A servo reads its output angle from a potentiometer under the output gear. The two axes never line up exactly, and a link is needed that passes the angle on but not the misalignment.
- Potentiometer shaft: 3 mm diameter with two flats 1.4 mm apart, over the top 1.9 mm.
- Gear: a slot in its underside, 7.2 x 4.9 mm and 2.2 mm deep, with 1.1 mm corner radii. The slot's long axis is square to the shaft's flats. The shaft's end stops 0.15 mm short of the slot's floor.
- Offset between the axes: up to 0.1 mm in any direction.
- No free play in rotation, though slot and flats may each vary by a few hundredths.
- Only the potentiometer's friction to turn; side force on its shaft about 12 N at most.
- 190 degrees of travel, greased, -10 to 50 °C. 30,000 a year.

Two slides at right angles solve this: the key moves along the gear's slot one way and along the shaft's flats the other. The body is 6 mm long in the 7.2 mm slot, and its own opening is 3.3 mm long round the 3 mm shaft. That allows 0.5 mm each way in the slot, where the key's 0.8 mm corners meet the slot's rounder ones, and 0.15 mm along the flats, both more than the 0.1 mm offset.

A close fit on plain faces would jam or rattle with moulding scatter. I clear both fits by 0.16 mm and add small V ribs, four against the slot and four against the flats. Each pair interferes by 0.1 mm and crushes to size on assembly, so no play is left. I estimate about 6 N to slide it, to be tested.

Acetal slides well on metal and moulds this small shape in one shot. It is 1.9 mm high, with chamfers and ramped ribs to start it in the slot.

The model, in CadQuery:

```python
"""Coupler. A cross-slide key between the potentiometer's flats and the slot of the output gear."""

import cadquery as cq

LIP_LEAD = 0.3
EDGE = 0.15
SLOT_W = 4.9
COUPLER_L, COUPLER_H, COUPLER_R, COUPLER_LEAD = 6, 1.9, 0.8, 0.4  # its ends leave room for the gate's vestige
COUPLER_PLAY, COUPLER_FLOAT = 0.16, 0.3  # its body clears slot and flats; it slides on its ribs along the one and, across it, along the other
COUPLER_GRIP, SLOT_RIB_PITCH, FLAT_RIB_PITCH = 0.1, 3.8, 1.8  # the ribs are crushed to size, and leave no play
COUPLER_RIB_H = (COUPLER_PLAY + COUPLER_GRIP) / 2
POT_SHAFT_D = 3
POT_FLATS = 1.4


def crush_rib(length):
    """A V rib on the XZ plane that points to +Y, ramped at its upper end."""
    ramp = (
        cq.Workplane("YZ")
        .polyline([
            (-COUPLER_RIB_H, length + LIP_LEAD),
            (2 * COUPLER_RIB_H, length - 2 * LIP_LEAD),
            (2 * COUPLER_RIB_H, length + LIP_LEAD),
        ])
        .close()
        .extrude(2 * COUPLER_RIB_H, both=True)
    )
    return (
        cq.Workplane("XY")
        .polyline([(-COUPLER_RIB_H, 0), (COUPLER_RIB_H, 0), (0, COUPLER_RIB_H)])
        .close()
        .extrude(length)
        .cut(ramp)
    )


width, gap = SLOT_W - COUPLER_PLAY, POT_FLATS + COUPLER_PLAY
opening = (
    cq.Workplane("XY")
    .rect(gap, POT_SHAFT_D + COUPLER_FLOAT)
    .extrude(COUPLER_H)
    .edges("|Z")
    .fillet(LIP_LEAD)
)
coupler = (
    cq.Workplane("XY")
    .rect(COUPLER_L, width)
    .extrude(COUPLER_H)
    .edges("|Z")
    .fillet(COUPLER_R)
    .faces(">Z")
    .edges()
    .chamfer(COUPLER_LEAD)
    .cut(opening)
    .faces("<Z")
    .edges(cq.selectors.BoxSelector((-gap, -2, -EDGE), (gap, 2, EDGE)))
    .chamfer(EDGE)
)

# Four crush ribs bear on the walls of the slot, and four on the flats
slot_rib = crush_rib(COUPLER_H - COUPLER_LEAD)
flat_rib = (
    crush_rib(COUPLER_H - EDGE)
    .rotate((0, 0, 0), (0, 0, 1), 90)
    .rotate((0, 0, 0), (1, 0, 0), 180)
)
for side in (-1, 1):
    for rib in (
        slot_rib.translate((side * SLOT_RIB_PITCH / 2, width / 2, 0)),
        flat_rib.translate((gap / 2, side * FLAT_RIB_PITCH / 2, COUPLER_H)),
    ):
        coupler = coupler.union(rib).union(rib.rotate((0, 0, 0), (0, 0, 1), 180))

result = coupler
```
